We need the hoop that ties the top of a buffet warmer's stand together and carries its lid pivots. Datum: the centre of the lid's axis; x along the axis, y to the rear, z up.

- A pivot plate, 78 long and 50 high, bolts flat against the outside at x = ±220. Its two M5 bolts come from inside, at y = ±30, z = 0. A 30 mm boss, with a weld bead round it, passes inward on the axis.
- Two support plates meet the inside beside the pivots, at y = -52 to -55.
- Four legs, 50 wide, are welded inside, 43 degrees either side of the x axis, front and rear.
- The handle's stem must land on the top rear edge, at y = 220, z = 25.
- The lid's rim sweeps a radius of 202.

The full unit weighs 265 N. Steam, detergent, guests looking on. 3,000 a year.

The hoop has to be round for the legs and flat for the pivots. I make it from one strip of stainless 304, 50 x 3 mm: as high as the pivot plates, with its top edge at z = 25 for the handle's stem.

The round part has an outer radius of 220 mm, which leaves 15 mm to the lid's rim. Each flat is about 118 mm long, so it takes both the 78 mm plate and the support plate at y = -55. To bring the flats out to x = 220, the strip has a 31 degree bend at each end of them, 4 mm inside radius. The straight pieces beyond run into the circle at 31 degrees, before the legs begin.

The strip is laser cut with its holes, rolled, bent and butt welded. The middle hole is 35 mm, which gives the boss's weld bead 2.5 mm all round. The bolt holes are 5.5 mm and stay 9.75 mm clear of it.

CAD program (CadQuery, mm):

```python
"""Band."""

from math import cos, radians, sin
import cadquery as cq

FRAME_T = 3
BAND_R, BAND_H = 220, 50
BAND_FLAT_X, BAND_KINK, BAND_BEND_R = 220, 31, 4  # the kink: the angle of each flat's corners
BOLT_Y = 30
BOLT_HOLE = 5.5
BAND_HOLE = 35


def pivot_holes():
    """The holes in a flat of the band, for the boss and the bolts."""
    return (
        cq.Workplane("YZ")
        .circle(BAND_HOLE / 2)
        .pushPoints([(-BOLT_Y, 0), (BOLT_Y, 0)])
        .circle(BOLT_HOLE / 2)
        .extrude(BAND_R, both=True)
    )


def flattened_disc(r, flat_x, bend_r):
    """A disc with a flat on either side, joined to the circle by tangents."""
    x, y = r * cos(radians(BAND_KINK)), r * sin(radians(BAND_KINK))  # where a tangent leaves the circle
    flat_y = (r - flat_x * cos(radians(BAND_KINK))) / sin(radians(BAND_KINK))
    return (
        cq.Workplane("XY")
        .moveTo(x, -y)
        .lineTo(flat_x, -flat_y)
        .lineTo(flat_x, flat_y)
        .lineTo(x, y)
        .threePointArc((0, r), (-x, y))
        .lineTo(-flat_x, flat_y)
        .lineTo(-flat_x, -flat_y)
        .lineTo(-x, -y)
        .threePointArc((0, -r), (x, -y))
        .close()
        .extrude(BAND_H / 2, both=True)
        .edges("|Z and (>X or <X)")
        .fillet(bend_r)
    )


band = (
    flattened_disc(BAND_R, BAND_FLAT_X, BAND_BEND_R + FRAME_T)
    .cut(flattened_disc(BAND_R - FRAME_T, BAND_FLAT_X - FRAME_T, BAND_BEND_R))
    .cut(pivot_holes())
)

result = band
```
